A lifting rail rises 40 mm beside a robot's body and needs guiding at each of its two cross shafts, lengthwise and sideways. This part does it.

Datum: the shaft's axis with the rail down. A bronze sleeve, 38 across, turns there. The part is fixed to the rail's web, on a lobe 80 wide that reaches from 50.5 below the axis to 45.5 above it. The web is tapped M4 at 29.5 to each side, 33.5 below and 24.5 above. Its face stands 5 from the painted steel body, along which the part slides.

The rail may be pulled 3 beyond its stroke. It is lowered over the sleeves at assembly. Lengthwise force can reach 1.6 kN on one part; in a crash the web's own slot, 40.2 wide, takes over. No lubrication, dusty air, 1600 needed yearly.

Dry sliding on bronze and paint points to acetal, which needs no grease. The shape is flat, so it is laser-cut from 4 mm sheet and countersunk. In the 5 mm space that leaves 1 mm of side play.

The jaw is 39.2 wide, 0.6 clear of the sleeve on each side. That is less than the web's 1.1, so the plastic touches first and the steel only when the plastic gives. The round sleeve meets the straight flank along a line only 4 long. If one part takes all 1.6 kN, that is 400 N per mm, and with 3100 MPa as the effective modulus of acetal on bronze the peak pressure is sqrt(400 x 3100 / (pi x 19)) = 144 MPa. Acetal yields at about 65 MPa, so the flank dents. A dent that spreads the load at 65 MPa is 1600 / (4 x 65) = 6.2 wide and 6.2^2 / (8 x 19) = 0.25 deep, half of the 0.5 left before the steel touches. So the play on that side can grow from 0.6 to 0.85, and the part must be changed before it reaches 1.1, where the steel rubs on the bronze.

The closed top of the jaw stands 3.6 above the sleeve when the rail is down, so it never carries load. The parallel jaw runs to 44.5 below the axis. At 43 of travel the sleeve's centre is still between its flanks. Below that the mouth widens by 3 on each side and finds the sleeve at assembly. The four screw heads are sunk under the sliding face.

The part in CadQuery (millimetres):

```python
"""Guide fork. z counts from the floor, with the rail down: the shaft's axis lies at y = 0, z = 165.5. The sliding face is at x = 0."""

import cadquery as cq

HEIGHT = 222
CLEAR = {3: 3.4, 4: 4.5, 5: 5.5, 6: 6.6, 8: 9, 10: 11, 14: 15.5}  # ISO 273 clearance holes
SINK = {4: 9.2, 5: 11.4, 6: 13.6, 8: 18.2}  # countersinks for ISO 10642
PAD_T = 3
STRIP_T = 4
RAIL_T = 4
FORK_T = 4
JAW_PLAY = 0.6
FORK_W = 80
FORK_Z = (115, 205)
FORK_SCREWS = [(y, z) for y in (-29.5, 29.5) for z in (132, 190)]
RAIL_TOP = HEIGHT - PAD_T - STRIP_T
WEAR_PLATE = (26, 90, 8)
OVERTRAVEL = 3  # free beyond each end of the rail's stroke
THROW = 20
ROLLER_D = 115
SHAFT_Z = RAIL_TOP - RAIL_T - WEAR_PLATE[2] - ROLLER_D / 2 + THROW
SLEEVE_D = 38

jaw, (low, high) = SLEEVE_D / 2 + JAW_PLAY, FORK_Z
fork = (
    cq.Workplane("YZ")
    .moveTo(0, (low + high) / 2)
    .rect(FORK_W, high - low)
    .extrude(FORK_T)
    .edges("|X")
    .fillet(5)
)

# the jaw, round at the top and flared at the mouth
slot = (
    cq.Workplane("YZ")
    .moveTo(-jaw - 3, low)
    .lineTo(-jaw, low + 6)
    .lineTo(-jaw, SHAFT_Z + OVERTRAVEL)
    .threePointArc((0, SHAFT_Z + jaw + OVERTRAVEL), (jaw, SHAFT_Z + OVERTRAVEL))
    .lineTo(jaw, low + 6)
    .lineTo(jaw + 3, low)
    .close()
    .extrude(FORK_T)
)
fork = fork.cut(slot)

# screws, sunk into the sliding face
fork = (
    fork.copyWorkplane(cq.Workplane("ZY"))
    .pushPoints([(z, y) for y, z in FORK_SCREWS])
    .cskHole(CLEAR[4], SINK[4], 90)
)

result = fork
```
